Background: the electrical controls of a diamond reactor sit behind an opening in the cabinet's side. This door closes it and carries the operator's panel.

Datum: hinge line u = 0, middle of the opening v = 0.
- Opening 635 wide, 1188 high; the face lies flush with the frame.
- Three hinges at v = -366, 9 and 384, each with two M6 screws at u = 20, 25 apart.
- Touch monitor, 4.2 kg, middle at (350, -226): cut-out 396 x 291, M4 screws at 414 x 280.
- M22 devices: stop button (535, -456), main switch (72.5, -290), lock (600, 9).
- Handle: M6 at 90 centres, middle (535, 9).
- Cooling air enters low down; a fan draws it upward. No air opening may pass 915 MHz.
- Catch and switch behind leave 15.5 for the door's depth.
- Ten a year.

A flat sheet this size would flap, and the monitor hangs on it. So the door is a shallow pan: 2 thick 5052, cut by laser, with all four edges folded back to a depth of 15. All openings come from the same laser program, so ten a year need no tools.

- It measures 630 x 1182. That leaves 3 at the hinge side, above and below, and 2 at the free edge.
- The monitor's weight acts 350 from the hinges: 4.2 × 9.81 × 0.35 = 14 N m. Over 750 between the outer hinges that is a pull of only 19 N.
- The M22 devices get holes of 22.4.
- Air enters through 28 slots of 40 x 7 below the monitor. A slot 40 long begins to pass waves at about 3.7 GHz, far above 915 MHz.
- The sheet is brushed and stays bare. The door is no screen at 915 MHz, however short its slots: half a wave is 164 there, and the open gap under the door alone is 630 long. The aluminium box round the controls must do the screening, also where its cables enter.
- The corners are notched, so the four folds don't collide.

CAD program (build123d, mm):

```python
"""Control door."""

from build123d import *

X, Y, Z = Vector(1, 0, 0), Vector(0, 1, 0), Vector(0, 0, 1)
SIDES = (-1, 1)
CUT = Mode.SUBTRACT
CLEAR = {3: 3.4, 4: 4.5, 5: 5.5, 6: 6.6, 8: 9, 10: 11}
BAR = 40  # slot 8 profile
BACK = 1060
BACK_Y = BACK - BAR / 2
SIDE_POST_Y = 365
SHEET = 2
DOOR_DEEP = 15
DOOR_NEAR = 3
DOOR_FAR = 633
UPPER_DOOR_Z = 1905
HINGE_PITCH = 375
HINGE_HOLES = (20, 12.5)
HANDLE_U = 535
HANDLE_PITCH = 90
CONTROL_DOOR_H, CONTROL_DOOR_Z = 1182, 1896
BOX_Y, BOX_Z = (SIDE_POST_Y + BACK_Y) / 2, 1906
MAIN_BREAKER = (245, -300)
TOUCH_PANEL, TOUCH_CUT, TOUCH_SCREWS = (350, 1670), (396, 291), (414, 280)  # from the hinge line, height
STOP_BUTTON, DOOR_LOCK = (HANDLE_U, 1440), (600, UPPER_DOOR_Z)
SWITCH_HANDLE = (BACK - BAR - BOX_Y - MAIN_BREAKER[0], BOX_Z + MAIN_BREAKER[1])
CONTROL_VENT = (290, 1400)


def at(point, up=Z, along=None):
    """A place with its z toward up and its x toward along."""
    up = Vector(up).normalized()
    along = Vector(along) if along is not None else X if abs(up.Z) > 0.999 else Z.cross(up)
    return Plane(origin=point, x_dir=along, z_dir=up).location


def block(x0, x1, y0, y1, z0, z1, mode=Mode.ADD):
    with Locations(((x0 + x1) / 2, (y0 + y1) / 2, (z0 + z1) / 2)):
        Box(abs(x1 - x0), abs(y1 - y0), abs(z1 - z0), mode=mode)


def rods(d, starts, way, length, mode=Mode.ADD):
    with Locations(*[at(p, way) for p in starts]):
        Cylinder(d / 2, length, align=(Align.CENTER, Align.CENTER, Align.MIN), mode=mode)


def drill(d, mouths, way, depth):
    rods(d, mouths, way, depth, CUT)


def fold(start, end, out, up, leg, t):
    """A square flange, inside radius t, on the edge start to end of a flat's outer face; leg is its outside height."""
    start, end = Vector(start), Vector(end)
    with BuildSketch(Plane(origin=start, x_dir=out, z_dir=Vector(out).cross(up)), mode=Mode.PRIVATE) as section:
        with BuildLine():
            CenterArc((0, 2 * t), 2 * t, -90, 90)
            Polyline((2 * t, 2 * t), (2 * t, leg), (t, leg), (t, 2 * t))
            CenterArc((0, 2 * t), t, -90, 90)
            Line((0, t), (0, 0))
        make_face()
    extrude(section.sketch, amount=(end - start).length, dir=(end - start).normalized())


def pan(x0, x1, y0, y1, leg, t):
    """A sheet on z = 0 with four flanges folded up; sizes are outside, the corners are notched."""
    a, b, c, d = x0 + 2 * t, x1 - 2 * t, y0 + 2 * t, y1 - 2 * t
    block(a, b, c, d, 0, t)
    for start, end, out in (((a, c), (a, d), -X), ((b, c), (b, d), X), ((a, c), (b, c), -Y), ((a, d), (b, d), Y)):
        fold(start, end, out, Z, leg, t)


def hinge_holes(middle):
    return [(HINGE_HOLES[0], middle + k * HINGE_PITCH + s * HINGE_HOLES[1]) for k in (-1, 0, 1) for s in SIDES]


def door_pan(height, hinges, handle):
    pan(DOOR_NEAR, DOOR_FAR, -height / 2, height / 2, DOOR_DEEP, SHEET)
    drill(CLEAR[6], hinge_holes(hinges), Z, SHEET)
    if handle is not None:
        drill(CLEAR[6], [(HANDLE_U, handle + s * HANDLE_PITCH / 2) for s in SIDES], Z, SHEET)


u, v = TOUCH_PANEL[0], TOUCH_PANEL[1] - CONTROL_DOOR_Z
with BuildPart() as door:
    door_pan(CONTROL_DOOR_H, UPPER_DOOR_Z - CONTROL_DOOR_Z, UPPER_DOOR_Z - CONTROL_DOOR_Z)
    with BuildSketch():
        with Locations((u, v)):
            RectangleRounded(*TOUCH_CUT, 1)
            with GridLocations(*TOUCH_SCREWS, 2, 2):
                Circle(CLEAR[4] / 2)
        with Locations(*[(x, z - CONTROL_DOOR_Z) for x, z in (STOP_BUTTON, SWITCH_HANDLE, DOOR_LOCK)]):
            Circle(11.2)
        with Locations((CONTROL_VENT[0], CONTROL_VENT[1] - CONTROL_DOOR_Z)):
            with GridLocations(50, 16, 7, 4):
                SlotOverall(40, 7)
    extrude(amount=SHEET, mode=CUT)

result = door.part
```
